This part is the backbone and carrying handle of a table stand that holds three plates, one above another. Heights are from its two lower ends, widths from the middle plane between them.

- Each lower end stands in a stock rubber cap for 6 mm round rod, with a 5.5 mm bore 11 mm deep, centred 142 mm to left and right.
- Level 6 mm mild steel wires butt against its inner faces, 139 mm from the middle, at heights of 36, 162 and 288 mm. Each opposite pair belongs to one tier and ties the two sides together.
- Plates 260 mm across slide in from the front. On the top tier the rim is up to 313 mm high and needs 5 mm free at each side.
- The top may be at most 478 mm high, with room for a hand above the food.
- Loads: 100 N straight down on the top, 65 N when lifted, and 10 N down with up to 1.4 N·m of bending at each joint.
- Used indoors, often wiped wet; bright finish, low cost.
- 10,000 a year.

The caps and joints call for 6 mm round wire on both sides, and the hand needs a bridge between them. I make all of it from one length of mild steel wire, bent on a CNC wire bender: two 283 mm uprights and a half-round crown of 142 mm centre-line radius. That is one plane and one radius, and the top comes to 428 mm.

The top joints meet the wire 5 mm into the crown, where it leans in only 0.1 mm, so they need no special length. A plate rim at 313 mm still has 5.7 mm each side.

With the top tier tying the sides, 100 N on the crown gives 100 × 142 × (1/2 − 1/π) = 2.6 N·m, about 122 MPa against 235 MPa at yield. The joint moments give at most 66 MPa.

Both ends have a 0.5 mm chamfer to lead them into the tight caps. The wire is welded bare, then nickel and chrome plated with the rest of the frame.

The part in CadQuery (millimetres):

```python
"""Arch. Two uprights and the half-round crown that is the handle; the ends stand on z = 0."""

import cadquery as cq

WIRE_D = 6
HEIGHT = 430
WIDTH = 290
END_CHAMFER = 0.5  # leads the wire into its cap
CAP_FLOOR = 2
WIRE_R = WIRE_D / 2
ARCH_R = (WIDTH - WIRE_D) / 2
UPRIGHT = HEIGHT - WIDTH / 2 - CAP_FLOOR

path = (
    cq.Workplane("YZ")
    .moveTo(-ARCH_R, 0)
    .lineTo(-ARCH_R, UPRIGHT)
    .threePointArc((0, UPRIGHT + ARCH_R), (ARCH_R, UPRIGHT))
    .lineTo(ARCH_R, 0)
)

arch = (
    cq.Workplane("XY", origin=(0, -ARCH_R, 0))
    .circle(WIRE_R)
    .sweep(path)
    .faces("<Z")
    .edges()
    .chamfer(END_CHAMFER)
)

result = arch
```
